Two of these, face to face, hold one row of four rollers in an omniwheel 51 mm across. The rollers are barrels 21.5 mm long, 12 mm thick in the middle and 7.2 mm at the ends; they turn on loose pins of 1.5 x 25 mm, which lie in the joint plane on tangents 19.5 mm from the axle, 90° apart. An 11.96 mm hub boss centres the row. Four M3 screws and a 3 mm dowel run through the wheel on a radius of 9.5 mm, and the wheel's second row is turned by 45° on the same screws. Its rollers come within 4 mm of this row's joint plane. One roller may carry 3.7 N. The shop needs 160 carriers a year, and would like a single kind.

A single kind must work on either side and in either row. So the pins lie half in each carrier, in half-round seats, and there are eight 3.1 mm holes at 45° instead of five: screws and dowel then fit in both row positions.

The thickness is 3 mm, which leaves 1 mm to the next row's rollers. Four windows clear the rollers by 0.8 mm toward the axle and by 0.1 mm at each end, so the rollers turn freely but hardly slide. Each pin end rests on 1.65 mm of arm; 1.85 N there gives 1.85/(1.5 x 1.65) = 0.75 MPa. The arms end inside the rim, with 1.1 mm of wall round the seats.

I mill it from ABS sheet. Bore, seats and windows are all cut from one side in one set-up, which keeps the rollers at equal radius. The windows' inner corners have 1.1 mm radii for a small cutter.

The part in CadQuery (millimetres):

```python
"""Carrier. Half of a roller row. The pins lie in the half-round seats of its top face; a second half, turned over, shuts them in."""

from math import sqrt
import cadquery as cq

WHEEL_R = 25.5
ROLLERS = 4  # in each row
ROLLER_D, ROLLER_L = 12, 21.5
ROLLER_PLAY = 0.1
ROLLER_AT = WHEEL_R - ROLLER_D / 2
ROLLER_END_R = sqrt(WHEEL_R**2 - ROLLER_L**2 / 4) - ROLLER_AT  # the barrel follows the wheel's circle
PIN_D, PIN_L = 1.5, 25
CARRIER_T, CARRIER_R, ARM_TIP, WINDOW_PLAY, WINDOW_R = 3, 25, 24.7, 0.8, 1.1
WHEEL_BOLT_R, CARRIER_HOLES, CARRIER_HOLE, CARRIER_BORE = 9.5, 8, 3.1, 12  # eight holes, so that one carrier serves in both rows

half = ROLLER_L / 2 + ROLLER_PLAY
edge = ROLLER_AT - ROLLER_END_R - WINDOW_PLAY
window = (
    cq.Workplane("XY")
    .moveTo(edge, -half)
    .threePointArc((ROLLER_AT - ROLLER_D / 2 - WINDOW_PLAY, 0), (edge, half))
    .lineTo(WHEEL_R + 1, half)
    .lineTo(WHEEL_R + 1, -half)
    .close()
    .extrude(CARRIER_T)
    .edges("|Z")
    .edges("<X")
    .fillet(WINDOW_R)
)

pin_r = PIN_D / 2
seat = (
    cq.Workplane("YZ")
    .moveTo(-PIN_L / 2 - pin_r, 0)
    .threePointArc((-PIN_L / 2 - pin_r / sqrt(2), pin_r / sqrt(2)), (-PIN_L / 2, pin_r))
    .lineTo(PIN_L / 2, pin_r)
    .threePointArc((PIN_L / 2 + pin_r / sqrt(2), pin_r / sqrt(2)), (PIN_L / 2 + pin_r, 0))
    .close()
    .revolve(360, (0, 0, 0), (1, 0, 0))
    .translate((ROLLER_AT, 0, CARRIER_T))
)

part = (
    cq.Workplane("XY")
    .circle(CARRIER_R)
    .extrude(CARRIER_T)
    .intersect(cq.Workplane("XY").polygon(4, 2 * sqrt(2) * ARM_TIP).extrude(CARRIER_T))
)
part = part.cut(cq.Workplane("XY").circle(CARRIER_BORE / 2).extrude(CARRIER_T))
part = part.cut(
    cq.Workplane("XY")
    .polarArray(WHEEL_BOLT_R, 0, 360, CARRIER_HOLES)
    .circle(CARRIER_HOLE / 2)
    .extrude(CARRIER_T)
)
for i in range(ROLLERS):
    angle = i * 360 / ROLLERS
    part = part.cut(window.rotate((0, 0, 0), (0, 0, 1), angle))
    part = part.cut(seat.rotate((0, 0, 0), (0, 0, 1), angle))

result = part
```
